- Closes the front of a scrubber's body between two side walls, and carries the hood's hinge.
- Datum: x rearward, y from the centreline, z from the floor.
- Side joints: planes through (54, ±242, 560), normals (1, ±1, −0.44); behind them, y ±200.
- Below: a bumper cover with its top at z 559, rounded down by a 62 mm radius behind x 174. Above: the hood's seam at z 812, climbing from x 159 to z 815 at x 208. Front limit: x −10.
- Hinge: two M6 screws from above, in 6.6 mm holes, at x 138, y ±62, z 812. Two 140 N gas springs push on the hood.
- Behind: a steel bulkhead at x 208, which holds this wall by M6 screws, in 6.6 mm holes, at y ±174, z 615 and 765.
- Nine nuts, 8.7 mm wide, stand 2 mm out of the bulkhead's front (y, z): (62, 618), (62, 762), (−60, 607), (−60, 681), (−60, 708), (−60, 772), (−124, 608), (−124, 772), (174, 690).
- Large moulds: two halves, no metal inserts.
- 600 a year.

The hinge pulls on a visible, curved panel, so the panel needs depth rather than thickness. It is a hollow box of HDPE with 6 mm walls, rotationally moulded; the two-part mould opens fore and aft. The front leans back from about x 0 at the foot to x 95 near the seam.

The springs put 280 N or more on the hood, and most of it comes back through the hinge. Two M6 inserts take the hinge from above, and four in the rear face hand the load to the bulkhead. The mould can't hold them, so all six are screwed into blind pockets, 10 mm wide and 15 mm deep, with the wall carried round each. The hinge's two pockets lie across the mould's draw, so their pins must be loose, and be pulled out upward before it opens.

The rear face must lie flat on the bulkhead. Nine 12 mm holes, drilled after moulding, clear its nuts by 1.6 mm all round. This box holds no water, so it may be pierced.

Such a moulding strays by about 1%, which is 4 mm over a width of 400. A box that filled the space right up to the side joints could come out 4 mm too wide to go in, so its faces there are drawn in by 2 mm each. The rear inserts, 348 mm apart, stray by 3.5 mm and the hinge's, 124 mm apart, by 1.2 mm, while the 6.6 mm holes allow 0.6 mm. The bulkhead's designer is therefore asked to open the four holes for this wall to 10 mm, under wide washers, and the hinge's designer to open its two to 7.5 mm. They then allow 4 mm and 1.5 mm.

The melt fills sharp edges poorly, and the front one of the foot would stand at 73°. So the outer edges are rounded by 3 mm, all but the front one of the top, which at about 140° is blunt enough to fill.

The model, in build123d:

```python
"""Front wall."""

import math
from functools import cache
from build123d import *

def side_plane(y=0):
    """Sketch plane of a side view: x to the rear, z up, facing the rider's left."""
    return Plane.XZ.offset(-y)


def rounded(corners, inset=0.0):
    """A face from corners (u, v) or (u, v, radius), drawn in by inset."""
    points, edges, ends = [Vector(c[0], c[1]) for c in corners], [], []
    for before, here, after, corner in zip(points[-1:] + points, points, points[1:] + points[:1], corners):
        a, b = (before - here).normalized(), (after - here).normalized()
        radius, half = corner[2] if len(corner) > 2 else 0, math.acos(a.dot(b)) / 2
        back = radius / math.tan(half)
        ends.append((here + a * back, here + (a + b).normalized() * (radius / math.sin(half) - radius), here + b * back, radius))
    for (start, middle, end, radius), following in zip(ends, ends[1:] + ends[:1]):
        if radius:
            edges.append(Edge.make_three_point_arc(start, middle, end))
        if (following[0] - end).length > 1e-6:
            edges.append(Edge.make_line(end, following[0]))
    rim = Wire(edges)
    face = Face(rim.offset_2d(-inset) if inset else rim)
    return face if face.normal_at().Z > 0 else -face


def prism(plane, face, start, end):
    """A face laid on a plane and drawn out between two heights above it."""
    return Solid.extrude((plane.offset(start) * face).face(), plane.z_dir * (end - start))


def skin(stations, ease, inset=0.0):
    """A smooth wall round the plan, open at the rear. Each station is a profile of (x, half width, z) from the
    bottom up, the first on the front centre line; ease is the run-out of each crease, 0 where the line is soft."""
    ring = [[Vector(x, -y, z) for x, y, z in s] for s in stations[:0:-1]] + [[Vector(*p) for p in s] for s in stations]
    ring = [[a * 2 - b for a, b in zip(ring[0], ring[1])], *ring, [a * 2 - b for a, b in zip(ring[-1], ring[-2])]]

    def profile(t):
        span = min(max(int(t), 0), len(ring) - 4)
        f = t - span
        weights = ((1 - f) ** 3 / 6, (3 * f**3 - 6 * f**2 + 4) / 6, (-3 * f**3 + 3 * f**2 + 3 * f + 1) / 6, f**3 / 6)
        keys = [sum((p * w for p, w in zip(row, weights)), Vector()) for row in zip(*ring[span : span + 4])]
        poles = [keys[0]]
        for a, b, ease_a, ease_b in zip(keys, keys[1:], ease, ease[1:]):
            length = (b - a).length
            reach = [e / math.hypot(length, 3 * e) for e in (ease_a, ease_b)]
            poles += [a + (b - a) * reach[0]] * bool(ease_a) + [b + (a - b) * reach[1]] * bool(ease_b) + [b]
        cuts = [a + (b - a) * f for a, b in zip(poles, poles[1:]) for f in (0.25, 0.75)]
        return [poles[0], (poles[0] + poles[1]) / 2, *cuts[2:-2], (poles[-2] + poles[-1]) / 2, poles[-1]] if inset else poles

    sections = []
    for step in range(3 * (len(ring) - 3) + 1):
        poles = profile(step / 3)
        if inset:
            along = [b - a for a, b in zip(poles, profile(step / 3 + 0.001))]
            runs = [b - a for a, b in zip(poles, poles[1:])]
            normals = [[run.cross(way).normalized() for run in (a, b)] for a, b, way in zip(runs[:1] + runs, runs + runs[-1:], along)]
            poles = [p - (a + b) * (inset / (1 + a.dot(b))) for p, (a, b) in zip(poles, normals)]
        sections.append(Wire([Edge.make_bspline(poles, [0, 0, *range(len(poles) - 1), len(poles) - 2, len(poles) - 2], 2)]))
    return Shell.make_loft(sections).face()


def inside(block, wall, point):
    """What lies of a block within a skin: the part that holds the point."""
    return next(part for part in block.split(wall, Keep.ALL) if part.is_inside(point))


def flowing(face):
    """The same outline with its arcs as free curves, which meet a skin cleanly."""
    return Face(Wire([e.transform_geometry(Matrix()) if e.geom_type == GeomType.CIRCLE else e for e in face.edges()]))


def softened(solid, radius):
    """A moulding with its sharp edges rounded."""
    sides = {}
    for face in solid.faces():
        for edge in face.edges():
            sides.setdefault(edge, []).append(face)
    sharp = [e for e, f in sides.items() if len(f) == 2 and f[0].normal_at(e @ 0.5).get_angle(f[1].normal_at(e @ 0.5)) > 52]
    return solid.fillet(radius, sharp)


def cushion(x0, x1, y0, y1, z0, z1, radius, grow=0.0):
    """A block with all its edges rounded, grown all round."""
    block = Solid.make_box(x1 - x0 + 2 * grow, y1 - y0 + 2 * grow, z1 - z0 + 2 * grow, Plane((x0 - grow, y0 - grow, z0 - grow)))
    return block.fillet(radius + grow, block.edges())


UP = (0, 0, 1)
AFT = (1, 0, 0)
SIDES = (-1, 1)
CUT = Mode.SUBTRACT


def facing(point, way, across=None):
    """A place whose Z points that way. A screw's place is under its head, with Z toward the driver."""
    return Location(Plane(point, x_dir=across, z_dir=way))


def raised(places, height):
    return [place * Pos(0, 0, height) for place in places]


def disc(d, u=0, v=0):
    return Face(Wire.make_circle(d / 2, Plane((u, v, 0))))


def opened(windows, holes):
    """Cuts a moulding's routed windows (plane, outline, depth) and drilled holes (place, diameter, depth)."""
    tools = [prism(plane, outline, -depth, 0) for plane, outline, depth in windows]
    tools += [prism(Plane(place), disc(d), -depth, 0.5) for place, d, depth, *_ in holes]
    add(tools, mode=CUT)


def for_fittings(seats, d):
    return [(seat, d, 9) for seat in seats]


POCKET_D = 10
POCKET_DEPTH = 15
POCKET_BOSS = 22.5


@cache
def pocket_form(wall=0):
    """The mould's pin for an insert's pocket; with a wall, the boss that the melt lays over it."""
    r, end = POCKET_D / 2 + wall, -POCKET_DEPTH - wall
    mouth = [(r, -wall - 2), (POCKET_BOSS / 2, 0.5 - wall), (0, 0.5 - wall)] if wall else [(r, 0), (0, 0)]
    return Solid.revolve((Plane.XZ * rounded([(0, end), (r, end, r - 1), *mouth])).face(), 360, Axis.Z)


TANK_WALL = 6
SIDE_GAP, EDGE_R = 2, 3  # room at each side joint for the moulding's stray, and the radius that the melt needs
FRAME_TOP, BAY_FRONT, BAY_HALF, WING_HALF = 350, 208, 200, 248
REAR_X = 1152
REAR_R = 130
ARCH_R = 144
MITRE = Plane((54, 242, 560), z_dir=(1, 1, -0.44))
SEAM_FRONT = 812
SEAM = [(262, SEAM_FRONT, 420), (739, 1060, 700), (1230, 927)]
BODY_PROFILE = [(-40, 567), (-40, SEAM_FRONT), *SEAM, (1420, 927), (1420, 78), (REAR_X + ARCH_R, 78, 14),
                (REAR_X + ARCH_R, REAR_R + ARCH_R, ARCH_R), (1066, REAR_R + ARCH_R, ARCH_R), (1000, 160, 12), (846, 292, 20), (520, 217, 500), (255, 217, 14), (255, 370, 100), (246, 415, 100), (238, 567, 68)]
BODY_EASE = (0, 14, 14, 0, 12, 12, 14, 14, 0, 14, 14, 0)


def body_station(x, skirt, belt, belt_z, shoulder_z, waist, crease, crease_z, flank, seam, seam_z):
    """A section of the side wall at x: half widths of skirt, belt, waist, crease (root, edge), flank and seam, with their heights."""
    return [(x, skirt - 22, 30), (x, skirt, belt_z - 18), (x, belt, belt_z), (x, belt + 3, (belt_z + shoulder_z) / 2), (x, belt - 4, shoulder_z),
            (x, waist, shoulder_z + 28), (x, crease[0], crease_z - 22), (x, crease[1], crease_z), (x, flank, (crease_z + seam_z) / 2),
            (x, seam, seam_z - 7), (x, seam - 17, seam_z + 9), (x, seam - 30, seam_z + 50)]


def body_front(foot, flank, seam, roll):
    """A section of the front wall from (x, half width) at its foot, middle and seam, and the way in which its top rolls in."""
    x, y = foot
    low = [(x + d * roll[0], y - d * roll[1], z) for d, z in ((20, 30), (0, 204), (-10, 222), (-12, 300), (-8, 385), (8, 413), (16, 534), (0, 556))]
    return [*low, (*flank, 690), (*seam, SEAM_FRONT - 7), (seam[0] + 22 * roll[0], seam[1] - 17 * roll[1], SEAM_FRONT + 9),
            (seam[0] + 60 * roll[0], seam[1] - 30 * roll[1], SEAM_FRONT + 50)]


def body_rear(back, inward, across=None):
    """A section round the rear corner: so far ahead of the rear face, and so far in from the side or at one half width."""
    rows = [(1330, 292, 30), (1352, 312, 342), (1356, 340, 360), (1358, 343, 470), (1330, 338, 582), (1308, 310, 608), (1278, 309, 650), (1268, 309, 676),
            (1228, 306, 800), (1192, 294, 934), (1176, 282, 954), (1160, 278, 993)]
    return [(x - back, across or y - inward, z + (back * 0.27 if z > 900 else 0)) for x, y, z in rows]


BODY_STATIONS = [
    body_front((-3, 0), (38, 0), (95, 0), (1, 0)),
    body_front((5, 110), (47, 105), (106, 100), (1, 0)),
    body_front((36, 212), (84, 204), (152, 194), (0.95, 0.3)),
    body_front((52, 247), (104, 243), (178, 229), (0.7, 0.7)),
    body_front((95, 254), (144, 251), (220, 238), (0.3, 0.95)),
    body_front((190, 267), (215, 262), (270, 244), (0, 1))[:9] + [(270, 244, 818), (270, 227, 834), (270, 214, 875)],
    body_station(320, 288, 307, 222, 389, 281, (265, 282), 560, 274, 252, 842),
    body_station(430, 299, 320, 221, 409, 292, (282, 295), 576, 289, 268, 899),
    body_station(560, 311, 333, 232, 452, 303, (298, 305), 606, 303, 284, 967),
    body_station(700, 319, 342, 268, 504, 310, (310, 311), 660, 311, 294, 1009),
    body_station(850, 323, 347, 309, 547, 314, (314, 314), 690, 314, 298, 1018),
    body_station(1000, 324, 348, 345, 574, 316, (315, 315), 700, 313, 299, 994),
    body_rear(130, -5), body_rear(50, 0), body_rear(6, 8), body_rear(0, 0, 266), body_rear(3, 0, 250), body_rear(32, 0, 240), body_rear(70, 0, 232)]
TANK_FRONT = 935


@cache
def tub(inset=0.0):
    """Both walls and the front of the body as one solid, or the room inside them."""
    block = prism(side_plane(), flowing(rounded(BODY_PROFILE, inset)), -400, 400)
    block -= Solid.make_box(1400, 2 * BAY_HALF - 40, 1200, Plane((BAY_FRONT + 100, 20 - BAY_HALF, 0)))
    block -= cushion(-100, 1500, -WING_HALF, WING_HALF, -50, FRAME_TOP, 8, inset)
    block -= cushion(TANK_FRONT - 8, 1500, -WING_HALF - 1, WING_HALF + 1, -60, 1200, 8, inset)
    return inside(block.solid(), skin(BODY_STATIONS, BODY_EASE, inset), (100, 0, 650))


@cache
def flank(side, grow=0.0):
    """The space that a side wall takes, behind the mitre at its front corner, grown all round."""
    block = Solid.make_box(2000, 400, 1400, Plane((-300, BAY_HALF - grow, -100))).split(MITRE.offset(-grow))
    block = block.fillet(9 + grow, [e for e in block.edges() if abs(e.center().Y - BAY_HALF + grow) < 0.1 and abs(e.center().Z - 600) < 1 and e.center().X < 600])
    return block if side > 0 else mirror(block, Plane.XZ)


@cache
def front_wall_blank(inset=0.0):
    """The front wall as moulded, clear of both side walls, or the room in it."""
    blank = (tub(inset).split(Plane.YZ.offset(BAY_FRONT - inset), Keep.BOTTOM) - flank(1, inset + SIDE_GAP) - flank(-1, inset + SIDE_GAP)).solid()
    return blank if inset else softened(blank, EDGE_R)


SHEET_T = 3
TRAY_Z = 700
BULKHEAD_Z = (590, 790)
FRONT_SEATS = [facing((BAY_FRONT, s * 174, z), AFT) for s in SIDES for z in (615, 765)]
WALL_HINGE_SEATS = [facing((138, s * 62, SEAM_FRONT), UP) for s in SIDES]


def on_tray(x, y, turn=0):
    return Pos(x, y, TRAY_Z + SHEET_T) * Rot(0, 0, turn)


def on_bulkhead(y, rise=0):
    return facing((BAY_FRONT + SHEET_T, y, sum(BULKHEAD_Z) / 2 + rise), AFT, UP)


UNITS = {"Navigation computer": (150, 150, 58, 11, [on_tray(465, -105)]),
         "Traction controller": (140, 95, 48, 0, [on_tray(460, 40)]),
         "Steering controller": (120, 75, 36, 0, [on_tray(450, 142)]),
         "Safety controller": (100, 70, 45, 0, [on_tray(632, -145)]),
         "Converter": (100, 62, 32, 5, [on_tray(632, -72)]),
         "Contactor": (56, 44, 66, 0, [on_tray(x, 142, 90) for x in (575, 630)]),
         "Power relay": (40, 36, 40, 0, [on_tray(685, 142, 90)]),
         "Main contactor": (80, 60, 76, 0, [on_tray(790, y, 90) for y in (12, 130)]),
         "Main fuse": (70, 26, 30, 0, [on_tray(738, 136, 90)]),
         "Fuse block": (110, 44, 30, 0, [on_tray(728, -116, 90)]),
         "Battery plug": (104, 60, 34, 0, [on_tray(790, -118, 90)]),
         "Charger": (130, 180, 62, 13, [on_bulkhead(62)]),
         "Dosing pump": (60, 40, 50, 0, [on_bulkhead(-60, -46)]),
         "Horn": (50, 44, 30, 0, [on_bulkhead(-60, 50)]),
         "Detergent cartridge": (150, 70, 80, 0, [on_bulkhead(-124)])}
UNIT_FOOT = 4


def unit_screws(name):
    return [Pos(s * (UNITS[name][0] / 2 + 7), 0, UNIT_FOOT) for s in SIDES]


def screws_of(names):
    return [at * screw for name in names for at in UNITS[name][-1] for screw in unit_screws(name)]


ON_BULKHEAD = ["Charger", "Dosing pump", "Horn", "Detergent cartridge"]
ON_TRAY = [name for name in UNITS if name not in ON_BULKHEAD]
TRAY_EARTH, BULKHEAD_EARTH = on_tray(538, 140, 90), on_bulkhead(174)
TRAY_NUTS, BULKHEAD_NUTS = ([*raised(screws_of(names), -UNIT_FOOT - SHEET_T), earth * Pos(0, 0, -SHEET_T)] for names, earth in ((ON_TRAY, TRAY_EARTH), (ON_BULKHEAD, BULKHEAD_EARTH)))
FRONT_WALL_INSERTS, FRONT_WALL_HOLES = [*WALL_HINGE_SEATS, *FRONT_SEATS], for_fittings(BULKHEAD_NUTS, 12)
outside = front_wall_blank()
room = front_wall_blank(TANK_WALL)
windows = []
holes = FRONT_WALL_HOLES
seats = FRONT_WALL_INSERTS
wall = TANK_WALL

with BuildPart() as piece:
    add(outside)
    add(room - [at * pocket_form(wall) for at in seats] if seats else room, mode=CUT)
    if seats:
        add([at * pocket_form() for at in seats], mode=CUT)
    opened(windows, holes)

result = piece.part
```
